A sheet cover on the end of a rail cart needs its outer side closed. The cover's front and roof are one folded 3 mm sheet. Inside, they leave 175 mm from the end plate to the front and 132 mm from the lower edge to the roof, with a 3 mm radius in the corner.

A limit switch stays on the end plate when the cover is taken off. The round neck of its lever, 18 mm thick, sticks out through this side. Its axis is 13 mm from the end plate and 31 mm above the cover's lower edge. The cover has to pull straight off, away from the end plate, without touching the switch. It carries no load but knocks. Thirty a year.

The outline follows the inside of the folded sheet: 175 x 132 mm, with the one corner rounded to 3 mm so it seats in the bend and can be welded all along. It is 3 mm S235 like its neighbour, which keeps the weld between equal thicknesses, and is cut flat by laser.

A round hole for the switch's neck would trap the cover, because the lever sits outside it. The opening is therefore a notch, open toward the end plate, and the cover slides off past the neck. It is also open at the bottom, which leaves no thin tongue below the neck to bend.

The notch is 45 mm deep and 68 mm high. The neck reaches 22 mm out and 40 mm up, so 23 and 28 mm remain round it for a cover that is pulled off askew.

CAD program (OpenSCAD, mm):

```openscad
// Far switch side.

$fn = 96;

COVER_L = 178;
COVER_T = 3;
FAR_COVER = [260, 135];
COVER_NOTCH = [45, 68];
eps = 0.01;

// A rectangle to the left of the origin, with its upper left corner rounded.
module knee(length, height, radius) {
    hull() {
        polygon([[-length, 0], [0, 0], [0, height]]);
        translate([radius - length, height - radius])
            circle(radius);
    }
}

height = FAR_COVER[1];
notch = true;

module side() {
    difference() {
        linear_extrude(COVER_T)
            knee(COVER_L - COVER_T, height - COVER_T, COVER_T);
        if (notch)
            translate([-COVER_NOTCH[0], -eps, -eps])
                cube([COVER_NOTCH[0] + eps, COVER_NOTCH[1] + eps, COVER_T + 2 * eps]);
    }
}

side();
```
